- The turning outer part of a drone's rotor motor. It carries the magnets, drives the propeller and should help to cool the coils.
- Datum: the rotor's axis, at the propeller's seat; z up.
- Shaft: 12.03 mm, with an 18 mm head above z = 0. A 16.5 mm ring bears from below at z = -8.
- Propeller: four M4 screws at (±11, ±11).
- Magnet ring: 103.16 mm outside, 20 mm long, 135 g, top at z = -13.
- Standing parts inside: coil ends up to z = -11.5, between radii 36 and 46; a bearing boss of radius 18 up to z = -10.
- Outside: the motor's base lies at z = -35, and a heat sink stands 68 mm from the axis.
- Cooling air can enter through the base.
- 265 N thrust and 11 N m at 4,500 rpm, in rain and dust. 600 a year.

The magnets must run true to the shaft, so both seats are turned in one chucking, from 6061 bar. The shaft's bore is 12 mm for a press fit and 8 mm long, between the head and the ring below.

The magnet ring is bonded into a 103.2 mm bore, against a shoulder. At 4,500 rpm it puts about 240 N into the wall round it. A wall of 1.4 mm sees only about 9 MPa from it, so the bell is 106 mm across.

The ceiling works as a fan. Sixteen channels, 10 mm wide and 3 mm deep, are milled under it, and each opens through a slot in the rim. Turning, they draw air up through the base and across the coils. The vanes between them clear the coil ends by 0.5 mm.

The roof thickens from 2 mm at the rim to 5 mm at the hub. There a 42 mm boss gives the propeller's M4 threads 8 mm of depth.

The part in CadQuery (millimetres):

```python
"""Motor bell; the propeller's seat, the brief's z = 0, is at z = 74 here. Its ceiling is a centrifugal fan. It is balanced with magnets and shaft to grade G 6.3, by putty between the vanes."""

import cadquery as cq

MOUNT_TOP = 33
STATOR_Z = 42
STATOR_L = 18
BEARING_BORE = 12
BEARING_W = 8
BEARING_Z = (MOUNT_TOP, 56)
BELL_D, BELL_BORE, BELL_Z, BELL_RIM, BELL_TOP, BELL_HUB_D = 106, 103.2, 40, 68, 74, 42
BELL_CEILING = BEARING_Z[1] + BEARING_W + 2
FAN_CHANNELS, FAN_W, FAN_H, FAN_R = 16, 10, 3, (34, 50)          # vanes under the ceiling draw air up through the base and across the coils
OUTLET_SAW, OUTLET_DEPTH = 16, 4.5               # the air leaves by a row of slots in the rim
BELL_OUTSIDE = [(BELL_D / 2, BELL_Z), (BELL_D / 2, BELL_RIM - 1), (BELL_D / 2 - 1, BELL_RIM), (BELL_HUB_D / 2, BELL_TOP - 3), (BELL_HUB_D / 2, BELL_TOP)]
BELL_INSIDE = [(BELL_BORE / 2, BELL_Z), (BELL_BORE / 2, STATOR_Z + STATOR_L + 1), (FAN_R[1], STATOR_Z + STATOR_L + 1), (FAN_R[1], BELL_CEILING - FAN_H - 0.3),
               (FAN_R[1] - 0.3, BELL_CEILING - FAN_H), (FAN_R[0], BELL_CEILING - FAN_H), (FAN_R[0], BELL_CEILING),
               (BEARING_BORE / 2, BELL_CEILING), (BEARING_BORE / 2, BELL_TOP - 0.5), (BEARING_BORE / 2 + 0.5, BELL_TOP)]
FAN_PATH = (FAN_R[0] - FAN_W / 2, FAN_R[1] - FAN_W / 2 - 0.6)     # radii of the centres of a channel's two ends
OUTLET_R = (BELL_D + OUTLET_SAW) / 2 - OUTLET_DEPTH
HUB_SCREWS = [(x, y) for x in (-11, 11) for y in (-11, 11)]      # four M4 on a circle of 31


def about_z(outside, inside):
    """A turned piece whose axis is z, from its half section."""
    return cq.Workplane("XZ").polyline(outside + inside[::-1]).close().revolve(360, (0, 0, 0), (0, 1, 0))


fan = cq.Workplane("XY", origin=(0, 0, BELL_CEILING - FAN_H))
channels = (
    fan.polarArray(sum(FAN_PATH) / 2, 0, 360, FAN_CHANNELS)
    .slot2D(FAN_PATH[1] - FAN_PATH[0] + FAN_W, FAN_W)
    .extrude(FAN_H)
)
outlets = fan.polarArray(OUTLET_R, 0, 360, FAN_CHANNELS).circle(OUTLET_SAW / 2).extrude(FAN_H)
screws = (
    cq.Workplane("XY", origin=(0, 0, BELL_CEILING))
    .pushPoints(HUB_SCREWS)
    .circle(4 / 2)
    .extrude(BELL_TOP - BELL_CEILING)
)

result = about_z(BELL_OUTSIDE, BELL_INSIDE).cut(channels).cut(outlets).cut(screws)
```
